We need the fork that holds a drone's camera between its roll and pitch motors, 1,500 a year. Origin: where the pitch axis (x) crosses the roll axis (y, backward); z is up.

The roll motor's face is at y = 48, 24.5 mm across, with four M2 threads on an 18 mm circle, two of them straight above and below the axis, and a hollow shaft for leads. The camera weighs 0.12 kg, is 49 mm wide, has bosses to x = ±27.7, and sweeps a 36 mm radius as it pitches. On the right, the pitch motor, 20 mm across, occupies x = 29.5 to 34.5. Its key, 2 mm wide, lies 2 mm above the axis, reaches 10.8 mm back and runs from x = 32.5 to 34.5. On the left, a 19 x 5 mm bearing starts at x = -27.7. Each side gets a cover with a 19.8 mm spigot.

A lead runs from the roll motor to each side. Their plugs, 1.8 x 3.2 x 6 mm, are already on. Keep within 45 mm of the roll axis. Landings bring 13 g, and it flies in rain.

The load is small, 0.12 kg x 13 g = 15 N. What matters is that motor and bearing lie in line. The fork is die-cast in A380 and painted.

It is a U, 12 mm high and 5.6 mm thick. Its back bar lies between y = 42 and 47.6, so the camera passes with 6 mm to spare in the middle and over 2 mm at the U's corners. A round pad meets the roll motor. Two M2 screws hold it, above and below a 7 mm hole for the leads.

Each arm ends in a 23 mm hub from x = 28.5 to 36.4. Both hubs are cast undersize and reamed to 19.03 mm in one pass. That bore then guides the 20.03 mm counterbores. The right one stops at x = 29.5 as the motor's shoulder, and the left is 1 mm deep for its cover. A cast keyway takes the motor's key.

The U is hollow from below, as a channel 6 mm deep, and a slit carries it on into each hub. The leads are laid in with their plugs on, so that nothing has to be threaded along the arms. At the roll motor a plug can't turn down into the channel: under the 7 mm hole, the pad and the channel's inner wall leave 1.78 mm, less the paint, for a plug 1.8 mm thick. So the inner wall has a slot 3 mm wide from the hole down to its lower edge. Before the camera is in, each plug goes out through the hole on the camera's side, and its lead drops through the slot and is laid into the channel from below.

The part in FreeCAD (millimetres):

```python
"""Roll yoke."""

import math
import FreeCAD as App
import Part
from FreeCAD import Vector

DRAFT = 1.0
M2_CLEAR = 2.2
GIMBAL_Y = -157
GIMBAL_MOTOR_D = 24.5
GIMBAL_MOTOR_LONG = 11
GIMBAL_CIRCLE = 18
ROLL_Y = -98
YOKE_PAD, YOKE_HALF_HIGH = 2.4, 6
YOKE_WAY = 7
YOKE_SLOT = 3
HUB_CORE = 18.2
HUB_SEAT_D = 19.03
HUB_SLIT = (32.2, 34.7, 6, 13)
PITCH_HUB_D = 23
PITCH_HUB_IN = 28.5
PITCH_HUB_OUT = 36.4
PITCH_SEAT_D = 20.03
PITCH_SEAT_X = 29.5
COVER_SEAT_DEEP = 1
PITCH_KEY = (2, 2, 10.8)
ROLL_FRONT_Y = ROLL_Y - GIMBAL_MOTOR_LONG


def slope(degrees):
    return math.tan(math.radians(degrees))


def outline(z, corners):
    """A closed wire at z through corners (x, y) or (x, y, radius)."""
    points = [Vector(c[0], c[1], z) for c in corners]
    count = len(points)
    bends = []
    for k, corner in enumerate(corners):
        point = points[k]
        radius = corner[2] if len(corner) > 2 else 0
        if not radius:
            bends.append([point])
            continue
        a = (points[k - 1] - point).normalize()
        b = (points[(k + 1) % count] - point).normalize()
        half = a.getAngle(b) / 2
        reach = radius / math.tan(half)
        middle = (a + b).normalize() * (radius / math.sin(half) - radius)
        bends.append([point + a * reach, point + middle, point + b * reach])
    edges = []
    for k, bend in enumerate(bends):
        if len(bend) == 3:
            edges.append(Part.Arc(*bend).toShape())
        edges.append(Part.LineSegment(bend[-1], bends[(k + 1) % count][0]).toShape())
    return Part.Wire(edges)


def rectangle(u0, u1, v0, v1):
    return [(u0, v0), (u1, v0), (u1, v1), (u0, v1)]


def inset(corners, by):
    """An anticlockwise outline with its edges moved in by one amount; its radii follow."""
    ways = [Vector(b[0] - a[0], b[1] - a[1], 0).normalize() for a, b in zip(corners, [*corners[1:], corners[0]])]
    moved = []
    for k, corner in enumerate(corners):
        a, b = ways[k - 1], ways[k]
        turn = a.cross(b).z
        shift = (b - a) * (by / turn)
        radius = max(corner[2] - math.copysign(1, turn) * by, 0.5) if len(corner) > 2 and corner[2] else 0
        moved.append((corner[0] + shift.x, corner[1] + shift.y, radius))
    return moved


def lofted(*sections):
    """A straight-sided solid through sections (z, corners)."""
    return Part.makeLoft([outline(*section) for section in sections], True, True)


def tapered(corners, z0, z1, draft=DRAFT):
    """An outline at z0, drawn to z1 with draft."""
    return lofted((z0, corners), (z1, inset(corners, abs(z1 - z0) * slope(draft))))


def post(at, z0, z1, d, draft=DRAFT):
    """A boss or core pin that stands on z0 and is d across at its free end z1."""
    high = abs(z1 - z0)
    return Part.makeCone(d / 2 + high * slope(draft), d / 2, high, Vector(*at, z0), Vector(0, 0, z1 - z0))


def rod(start, way, d, length):
    return Part.makeCylinder(d / 2, length, Vector(*start), Vector(*way))


def prism(points, way):
    """A closed polygon, drawn out along way."""
    return Part.Face(Part.makePolygon([*points, points[0]])).extrude(way)


def side_prism(corners, half=200):
    """An outline in y and z, drawn out along x."""
    return prism([Vector(-half, y, z) for y, z in corners], Vector(2 * half, 0, 0))


def with_mirror(solid):
    return [solid, solid.mirror(Vector(0, 0, 0), Vector(1, 0, 0))]


def yoke_plan(grow=0):
    """The U of the roll yoke about the pitch axis, seen from above."""
    back = ROLL_FRONT_Y - GIMBAL_Y - 0.4
    outer = [(PITCH_HUB_OUT - 0.4, 6), (PITCH_HUB_OUT - 0.4, back - 17, 14), (21, back, 14)]
    inner = [(18.5, back - 5.6, 9), (PITCH_HUB_OUT - 6, back - 19.2, 9), (PITCH_HUB_OUT - 6, 6)]
    right = [*outer, *[(-c[0], *c[1:]) for c in outer[::-1]], *[(-c[0], *c[1:]) for c in inner[::-1]], *inner]
    return inset(right, -grow)


def hub_core(side):
    """The cast hole in a hub, before both are reamed in line; the right one has a keyway."""
    core = post((0, 0), PITCH_HUB_OUT + 0.5, PITCH_HUB_IN - 1, HUB_CORE - 0.3)
    if side > 0:
        core = core.fuse(tapered(pitch_key(0.05), PITCH_SEAT_X + 2.8, PITCH_HUB_OUT + 0.5, -DRAFT))
    return core.rotated(Vector(0, 0, 0), Vector(0, 1, 0), 90 * side)


def pitch_key(play=0):
    """The section of the key that clocks the pitch motor's end stops and encoder."""
    wide, high, reach = PITCH_KEY
    return rectangle(-high - wide / 2 - play, -high + wide / 2 + play, 7, reach + play)


def hub_seats():
    """Side and depth of the counterbores: the right one ends in the motor's shoulder, and both take a cover."""
    return [(1, PITCH_HUB_OUT - PITCH_SEAT_X), (-1, COVER_SEAT_DEEP)]


def hub_slits():
    """They carry the channel on into each hub, so that the leads are laid in from below, plugs and all."""
    return with_mirror(tapered(rectangle(*HUB_SLIT), 0, -PITCH_HUB_D / 2 - 1, -DRAFT))


def yoke_slot():
    """It opens the channel's inner wall under the leads' hole, since their plugs don't pass between that wall and the pad."""
    back = ROLL_FRONT_Y - GIMBAL_Y
    return tapered(rectangle(-YOKE_SLOT / 2, YOKE_SLOT / 2, back - 7, back - 4), -1, -YOKE_HALF_HIGH - 1, -DRAFT)


YOKE_SCREWS = [(0, z) for z in (-GIMBAL_CIRCLE / 2, GIMBAL_CIRCLE / 2)]


def yoke_drillings():
    """The motor's screws and the way for the leads."""
    back = ROLL_FRONT_Y - GIMBAL_Y
    return [*[((x, back, z), (0, -1, 0), M2_CLEAR, 3.4) for x, z in YOKE_SCREWS], ((0, back, 0), (0, -1, 0), YOKE_WAY, 7)]


drilled = True

back, r = ROLL_FRONT_Y - GIMBAL_Y, PITCH_HUB_D / 2
yoke = lofted((-YOKE_HALF_HIGH, yoke_plan(-0.3)), (0, yoke_plan()), (YOKE_HALF_HIGH - 1, yoke_plan(-0.25)), (YOKE_HALF_HIGH, yoke_plan(-1.1)))
yoke = yoke.cut(lofted((-YOKE_HALF_HIGH - 0.5, yoke_plan(-1.5)), (0, yoke_plan(-1.85))))  # the leads' channel
lean = slope(DRAFT)
face = [(back - YOKE_PAD + (abs(z) - YOKE_SCREWS[1][1] - 2) * lean, z) for z in (15, 0, -15)]
pad = rod((0, back, 0), (0, -1, 0), GIMBAL_MOTOR_D, YOKE_PAD + 1).common(side_prism([*face, (back, -15), (back, 15)]))
yoke = yoke.fuse(pad).removeSplitter()
inner = [(PITCH_HUB_IN + (abs(z) - r) * 1.5 * lean, z) for z in (15, 0, -15)]
section = [Vector(x, -15, z) for x, z in [*inner, (PITCH_HUB_OUT, -15), (PITCH_HUB_OUT, 15)]]
hub = rod((PITCH_HUB_IN - 1, 0, 0), (1, 0, 0), PITCH_HUB_D, 12).common(prism(section, Vector(0, 30, 0)))
yoke = yoke.fuse(with_mirror(hub)).removeSplitter()
for core in [hub_core(-1), hub_core(1), *hub_slits(), yoke_slot()]:
    yoke = yoke.cut(core)
if drilled:
    for start, way, d, depth in yoke_drillings():
        yoke = yoke.cut(rod(start, way, d, depth))
    yoke = yoke.cut(rod((-PITCH_HUB_OUT, 0, 0), (1, 0, 0), HUB_SEAT_D, 2 * PITCH_HUB_OUT))
    for side, deep in hub_seats():
        yoke = yoke.cut(rod((side * PITCH_HUB_OUT, 0, 0), (-side, 0, 0), PITCH_SEAT_D, deep))

result = yoke.removeSplitter()
Part.show(result)
```
